- Screens a video encoder and a dual-band Wi-Fi radio (2.4 and 5 GHz) on a drone's circuit board, and passes their heat on.
- Datum: the board's face, z = 0; x = y = 0 at the middle of the screened area.
- Encoder: 9 x 9 x 0.9 mm, centred at x -4.6, y 0.
- A soft heat-conducting pad, 20 x 11.6 x 0.5 mm, lies on the encoder and must be lightly squeezed.
- Free area on the board: 26 x 15 mm.
- A flat heat sink base, 21 x 15 mm, is taped on top.
- Heat to pass: up to 2 W.
- It must make electrical contact with the board's ground all round.
- 30,000 a year.

A five-sided box of 0.3 mm sheet does both jobs. Outside it measures 21.4 x 13 x 1.6 mm, so the pad fits inside with 0.4 mm to spare each way. The inner height is 1.3 mm, while encoder and pad stack to 1.4 mm, so closing the box squeezes the pad by 0.1 mm.

The top is flat and unbroken, for the tape under the heat sink. Heat crosses only the sheet's thickness.

Nickel silver solders without plating, so the four skirts are soldered straight to the board's ground. The part is stamped from a cross-shaped blank and its skirts are folded down, with 0.3 mm inside radius. The corners stay open by less than a millimetre over the full height of the skirts. A slot leaks by its longer side, here 1.6 mm, which is short against the 52 mm wavelength at 5.8 GHz, and they need no drawing or seam.

The part in CadQuery (millimetres):

```python
"""Shield. Covers encoder and radio, and passes their heat to the sink; its four skirts are soldered to the board."""

import cadquery as cq

SHIELD_W = 21.4
SHIELD_L = 13
SHIELD_H = 1.6
SHIELD_T = 0.3


def profile(width, height, radius):
    """Rectangle standing on the board, with its top corners rounded."""
    return (
        cq.Sketch()
        .push([(0, height / 2)])
        .rect(width, height)
        .reset()
        .vertices(">Y")
        .fillet(radius)
        .reset()
    )


def channel(plane, across, along):
    """Top plate with the two skirts that face each other across the plane."""
    section = profile(across, SHIELD_H, 2 * SHIELD_T)
    hollow = profile(across - 2 * SHIELD_T, SHIELD_H - SHIELD_T, SHIELD_T)
    amount = along / 2 - 2 * SHIELD_T
    return (
        cq.Workplane(plane)
        .placeSketch(section)
        .extrude(amount, both=True)
        .cut(cq.Workplane(plane).placeSketch(hollow).extrude(amount, both=True))
    )


shield = channel("XZ", SHIELD_W, SHIELD_L).union(channel("YZ", SHIELD_L, SHIELD_W))

result = shield
```
